- A user strapped into a walking trainer leans against this part. It must keep his trunk in the middle while his legs are moved.
- Datum: the back plate's front face, z up from its support bar.
- Back plate: flat, 340 wide up to z = 200, then narrowing to 292 at z = 310. Behind the part it has six windows, 76 wide and 72 high, centred 100 to each side of the middle at z = 40, 150 and 245.
- Air pad below: 260 wide and 85 deep, its top at z = -32.
- Cover: 1 mm stretch fabric, drawn over the part and bonded.
- Load: 250 N from the user's back.
- The machine's side arms leave 472 mm between them.
- 100 a year.

The trunk needs a soft bed with raised sides, and the plate behind it is flat. I mould the cushion in one piece of foam. Its flat back is the mould's lid, and both ends have 2° of draft so that it comes out.

The middle is 85 mm deep at the bottom, where it carries on the face of the air pad. The draft opens the gap between them from 5 mm at the plate to 8 mm at the face. The middle thins to 25 mm at the top. Side bolsters rise to about 144 mm at the waist and fade to 35 mm at the top. They hold the trunk sideways where the belts alone would let it slip, and leave the shoulders free.

The cushion is 334 mm wide at most and follows the plate's taper, so the plate backs it right out to its edges, and the foam bridges the plate's windows. The bolsters' edges are rounded, which lets the stretch cover lie without folds.

The part in build123d (millimetres):

```python
"""Back cushion."""

import math
from build123d import *

CUSHION_ROWS = [(-27, 166, 85, 136), (25, 167, 85, 143), (85, 167, 80, 144), (135, 166, 70, 122), (195, 163, 54, 86),
                (245, 158, 42, 64), (280, 151, 35, 50), (302, 141, 25, 35)]


def bent_line(corners, radii, shift=0):
    """Lines and tangent arcs through the corners, shifted to the left."""
    points = [Vector(*c) for c in corners]
    radii = radii if isinstance(radii, (list, tuple)) else [radii] * (len(points) - 2)
    ways = [(b - a).normalized() for a, b in zip(points, points[1:])]
    left = [Vector(-w.Y, w.X) * shift for w in ways]
    edges, here = [], points[0] + left[0]
    for k, radius in enumerate(radii):
        back = radius * math.tan(math.radians(ways[k].get_angle(ways[k + 1])) / 2)
        start, end = points[k + 1] - ways[k] * back + left[k], points[k + 1] + ways[k + 1] * back + left[k + 1]
        edges += [Edge.make_line(here, start), Edge.make_tangent_arc(start, ways[k], end)]
        here = end
    return edges + [Edge.make_line(here, points[-1] + left[-1])]


skin = 0

with BuildPart() as shape:
    for k, (z, half, middle, bolster) in enumerate(CUSHION_ROWS):
        rise = bolster - middle
        side = [(half, 0), (half - 0.05 * bolster, bolster - 0.16 * rise), (half - 30, bolster + 0.04 * rise), (half - 50, bolster - 0.08 * rise), (half - 50 - 0.3 * rise - 12, middle)]
        corners = side + [(-x, y) for x, y in reversed(side)]
        radii = [14, 14, 14, 30]
        with BuildSketch(Plane.XY.offset(z + skin * (-1 if k == 0 else 1 if k == len(CUSHION_ROWS) - 1 else 0.3))):
            edges = bent_line(corners, radii + radii[::-1], -skin)
            with BuildLine():
                add(edges)
                Line(edges[-1] @ 1, edges[0] @ 0)
            make_face()
    loft()
    for way, z in ((1, CUSHION_ROWS[0][0] - skin), (-1, CUSHION_ROWS[-1][0] + skin)):  # draft on both ends
        split(bisect_by=Plane(origin=(0, -1, z + way * 0.2), z_dir=(0, -math.tan(math.radians(2)), way)))

result = shape.part
```
